The operator of a crystal furnace works at a panel on a swinging arm. This is the panel's front. Datum: its centre, x to the right, y up.

- Rim behind it: 3 mm aluminium, 650 x 460 outside, corners cut at 45° by 35 and rounded by 8. The front closes it for good, flush all round.
- Touch screen, 6 kg, put in from the front: bezel 445 x 355, body behind it 403 x 313, four M4 threads at ±212.5, ±120 from its middle, screwed from behind.
- To the right of the screen, from the top: a lamp (head 30), reset (40), start (30) and emergency stop (40), each for a 22.3 hole.
- Start and stop heads at least 30 apart, so that a gloved hand hits only one.
- Wiped daily.
- 200 a year.

Screen and controls have to share 650 mm. I move the screen 32 mm left of centre, which leaves 70 mm beside its bezel on the left and 134 mm on the right for the controls.

The cut-out is 405 x 315 mm, 1 mm larger all round than the screen's body, and the bezel covers its edge by 20 mm. The four 4.5 mm screw holes lie 10 mm outside the cut-out, hidden under the bezel.

The controls stand in one column at x 238, at y 138, 55, -56 and -132. Stop is lowest, where the hand finds it without looking, and its head is 41 mm from start's. The nearest head stays 27 mm off the bezel.

The sheet is 3 mm thick like the rim, so both edges melt evenly in the weld. 5052 welds well. Every opening is cut by laser in one pass, with no tool to pay for.

The model, in FreeCAD:

```python
"""Panel face."""

import FreeCAD as App
import Part
from FreeCAD import Vector

CLEAR = {4: 4.5, 6: 6.6, 8: 9, 10: 11, 12: 13.5, 16: 17.5, 20: 22, 24: 26}


def grid(us, vs):
    return [(u, v) for u in us for v in vs]


def both(size, middle=0):
    return middle - size, middle + size


PANEL_W = 650
PANEL_H = 460
PANEL_T = 3
PANEL_CORNER = 35
SCREEN_X, SCREEN_W, SCREEN_H = -32, 445, 355
SCREEN_SCREWS = grid(both(SCREEN_W / 2 - 10), both(120))
BUTTONS = grid([238], (138, 55, -56, -132))


def round_corners(shape, r):
    """Rounds the edges that run along Z."""
    upright = [e for e in shape.Edges if abs(e.tangentAt(e.FirstParameter).z) > 0.99]
    return shape.makeFillet(r, upright)


def block(x0, x1, y0, y1, z0, z1, r):
    return round_corners(Part.makeBox(x1 - x0, y1 - y0, z1 - z0, Vector(x0, y0, z0)), r)


def bore(d, a, b, at):
    return [Part.makeCylinder(d / 2, b - a, Vector(x, y, a)) for x, y in at]


def panel_corners():
    w, h, c = PANEL_W / 2, PANEL_H / 2, PANEL_CORNER
    quarter = [(w, h - c), (w - c, h)]
    half = quarter + [(-x, y) for x, y in quarter[::-1]]
    return [(side * x, side * y) for side in (1, -1) for x, y in half]


points = [Vector(x, y, -PANEL_T) for x, y in panel_corners()]
outline = Part.Face(Part.makePolygon(points + points[:1]))
panel = round_corners(outline.extrude(Vector(0, 0, PANEL_T)), 8)

cutters = [block(*both(SCREEN_W / 2 - 20, SCREEN_X), *both(SCREEN_H / 2 - 20), -PANEL_T, 0, 3)]
cutters += bore(CLEAR[4], -PANEL_T, 0, [(SCREEN_X + x, y) for x, y in SCREEN_SCREWS])
cutters += bore(22.3, -PANEL_T, 0, BUTTONS)  # IEC 60947-5-1, D22

result = panel.cut(cutters)
Part.show(result)
```
